Job: carry a flame detector out to the side of a water cannon's bracket, where it sees past the cannon.

Datum is the M10 bolt that holds the arm down on a level plate; the arm can be turned on it for aiming. Behind the bolt there is a wall at 23 mm, and the arm stands within 15 degrees of square to it. Steel hangs 65 mm above the plate, out to 17 mm ahead of the bolt. That is the left arm's place. The right arm stands on an open rail, turned 33 degrees from square to a column, whose face is 29 mm behind the bolt.

The detector's yoke needs a level seat 102 mm above the plate. One M8 bolt, 205 mm ahead of the datum, holds it from above, with its nut underneath. The yoke's foot is 40 mm long in the arm's direction.

Detector and yoke weigh 1.7 kg. A fitter may pull down with 100 N at the lens, 287 mm ahead of the datum, and the arm mustn't stay bent. Damp, dusty air. Two per cannon, 600 a year.

The steel overhead means that the arm must go out before it goes up. One strip does that: level along the plate, up at the far end, and back to form the seat. It is laser cut from 5052-H32, bent twice and anodised.

The strip is 36 x 8 mm. It is weakest at the 11 mm bolt hole, where the modulus is 25 × 64 / 6 = 267 mm³. Pull and weight together make about 33 N m there, so 123 MPa, which the alloy bears without staying bent.

The bends have an inside radius of 16 mm, twice the thickness. The outer face stands at 253 mm, so that the seat is flat up to 229 and the yoke's foot, which ends at 225, lies clear of the bend. The seat's free end is 22 mm behind its bolt. The tail runs 18 mm behind the main bolt. Turned by 15 degrees, its corner reaches 18 × (0.966 + 0.259) = 22 mm back, just short of the wall. On the right arm, turned by 33 degrees, it reaches 18 × (0.839 + 0.545) = 25 mm, and the column is at 29.

The model, in build123d:

```python
"""Detector arm."""

from build123d import *

ARM_W, ARM_T, ARM_BEND, ARM_REACH, ARM_RISE, ARM_SHELF, ARM_TAIL, YOKE_BACK = 36, 8, 16, 253, 102, 70, 18, 48
CLEAR = {3: 3.4, 4: 4.5, 5: 5.5, 6: 6.6, 8: 9, 10: 11}
DOWN = (Align.CENTER, Align.CENTER, Align.MAX)


def drilled(d, depth, places):
    """Holes of the depth given, each going down from its place; here both go through the strip."""
    with Locations(*places):
        Cylinder(d / 2, depth, align=DOWN, mode=Mode.SUBTRACT)


def bent_strip(points, thickness, radius, width, plane):
    """A strip bent along the middle line given, with that inside radius."""
    with BuildPart() as part:
        with BuildLine(plane) as line:
            FilletPolyline(*points, radius=radius + thickness / 2)
        path = line.wire()
        with BuildSketch(Plane(path @ 0, x_dir=plane.z_dir, z_dir=path % 0)):
            Rectangle(width, thickness)
        sweep(path=path)
    return part.part


ARM_LINE = [(-ARM_TAIL, ARM_T / 2), (ARM_REACH - ARM_T / 2, ARM_T / 2), (ARM_REACH - ARM_T / 2, ARM_RISE - ARM_T / 2), (ARM_REACH - ARM_SHELF, ARM_RISE - ARM_T / 2)]

with BuildPart() as part:
    add(bent_strip(ARM_LINE, ARM_T, ARM_BEND, ARM_W, Plane.XZ))
    drilled(CLEAR[10], ARM_T, [(0, 0, ARM_T)])
    drilled(CLEAR[8], ARM_T, [(ARM_REACH - YOKE_BACK, 0, ARM_RISE)])

result = part.part
```
